- Presses a closure disc onto a bottle's mouth by hand. Hoses and a lead rise from the disc and must not twist.
- Datum: the bottle's rim.
- Neck: 83 mm thread, 4 mm pitch, from 5.5 to 21.5 mm below the rim, on an 80 mm neck. The bottle's shoulder begins 41 mm below the rim.
- Disc: flange 79.5 mm across and 2.5 mm thick, with its underside 2 mm above the rim when closed. Its middle, 69.4 mm across, rises a further 5.5 mm.
- Closing torque about 1.6 N m, with wet or gloved hands.
- Buffer and 70% ethanol; may be autoclaved.
- 4,000 a year.

If the lid itself turned, it would wind up the hoses. So this part is only a threaded ring with a ledge. The 70 mm opening lets the disc's middle and its hoses through, and the ledge, 3 mm thick, bears on the outer 4.75 mm of the flange.

In the closed position 12 mm of thread engage, three full turns. Above the thread's start the wall is about 3 mm thick. Below it the skirt widens to clear the neck and ends 36.5 mm under the rim, 4.5 mm above the shoulder, so the skirt can't land before the seal is squeezed.

That lower part is for the hand. At a radius of about 45 mm, 1.6 N m takes some 35 N of grip, and 24 upright ribs help a wet glove to hold.

Polypropylene suits the liquids and the autoclave. The part is injection moulded, on a core that unscrews from the thread.

The part in FreeCAD (millimetres):

```python
"""Cap. A screw ring: it presses the insert on its seal without twisting lead and hoses.

Drawn upright from z = 0 at the skirt's lower edge, 36.5 below the bottle's rim when closed.
NECK_Z, INSERT_Z, CAP_Z and NECK_THREAD are heights above the bottle's underside.
"""

import math

import FreeCAD as App
import Part
from FreeCAD import Vector

WALL, DRAFT = 3, 1
NECK_Z = 271
NECK_D, NECK_PITCH, CAP_TURNS = 83, 4, 3  # neck 82.7 and cap 83.3 are drawn at one size
RIM_H = 5.5
CAP_D, CAP_H, GRIP_D, GRIP_H, CAP_RIBS, CAP_EYE = 89, 44, 91, 24, 24, 70
SEAL_SHUT = 2
INSERT_T = 2.5
INSERT_Z = NECK_Z + SEAL_SHUT
CAP_Z = INSERT_Z + INSERT_T + WALL - CAP_H
NECK_THREAD = (NECK_Z - RIM_H, NECK_Z - RIM_H - (CAP_TURNS + 1) * NECK_PITCH)
CAP_THREAD = (NECK_THREAD[0] - CAP_TURNS * NECK_PITCH - CAP_Z, CAP_H - WALL)


def rounded_rectangle(width, depth, radius, z, centre):
    x, y = centre
    u, v = width / 2, depth / 2
    a, b = u - radius, v - radius
    up = Vector(0, 0, 1)
    return Part.Wire([
        Part.makeLine(Vector(x + u, y - b, z), Vector(x + u, y + b, z)),
        Part.makeCircle(radius, Vector(x + a, y + b, z), up, 0, 90),
        Part.makeLine(Vector(x + a, y + v, z), Vector(x - a, y + v, z)),
        Part.makeCircle(radius, Vector(x - a, y + b, z), up, 90, 180),
        Part.makeLine(Vector(x - u, y + b, z), Vector(x - u, y - b, z)),
        Part.makeCircle(radius, Vector(x - a, y - b, z), up, 180, 270),
        Part.makeLine(Vector(x - a, y - v, z), Vector(x + a, y - v, z)),
        Part.makeCircle(radius, Vector(x + a, y - b, z), up, 270, 360),
    ])


def slab(width, depth, radius, z, height, centre, taper):
    inset = height * math.tan(math.radians(taper))
    bottom = rounded_rectangle(width, depth, radius, z, centre)
    top = rounded_rectangle(width - 2 * inset, depth - 2 * inset, radius - inset, z + height, centre)
    return Part.makeLoft([bottom, top], True, True)


def turned(points):
    points = [Vector(r, 0, z) for r, z in points]
    face = Part.Face(Part.makePolygon(points + points[:1]))
    return face.revolve(Vector(0, 0, 0), Vector(0, 0, 1), 360)


grip, crown = GRIP_D / 2, CAP_D / 2
cap = turned([(NECK_D / 2, CAP_THREAD[0]), (NECK_D / 2 + 0.6, CAP_THREAD[0] - 0.6), (NECK_D / 2 + 0.9, 0), (grip + 1.2, 0), (grip + 1.2, 2), (grip + 0.4, 2),
              (grip - 0.4, GRIP_H), (crown + 0.2, GRIP_H + 2), (crown - 0.2, CAP_H), (CAP_EYE / 2, CAP_H), (CAP_EYE / 2, CAP_H - WALL), (NECK_D / 2, CAP_H - WALL)])
top_edge = [e for e in cap.Edges if e.BoundBox.ZMin > CAP_H - 0.01 and e.BoundBox.XMax > crown - 1]
cap = cap.makeFillet(5, top_edge)

rib = slab(2.2, 2, 0.8, 2, GRIP_H - 3, (grip - 0.1, 0), DRAFT)
ribs = [rib.rotated(Vector(0, 0, 0), Vector(0, 0, 1), i * 360 / CAP_RIBS) for i in range(CAP_RIBS)]

result = cap.multiFuse(ribs).removeSplitter()
Part.show(result)
```
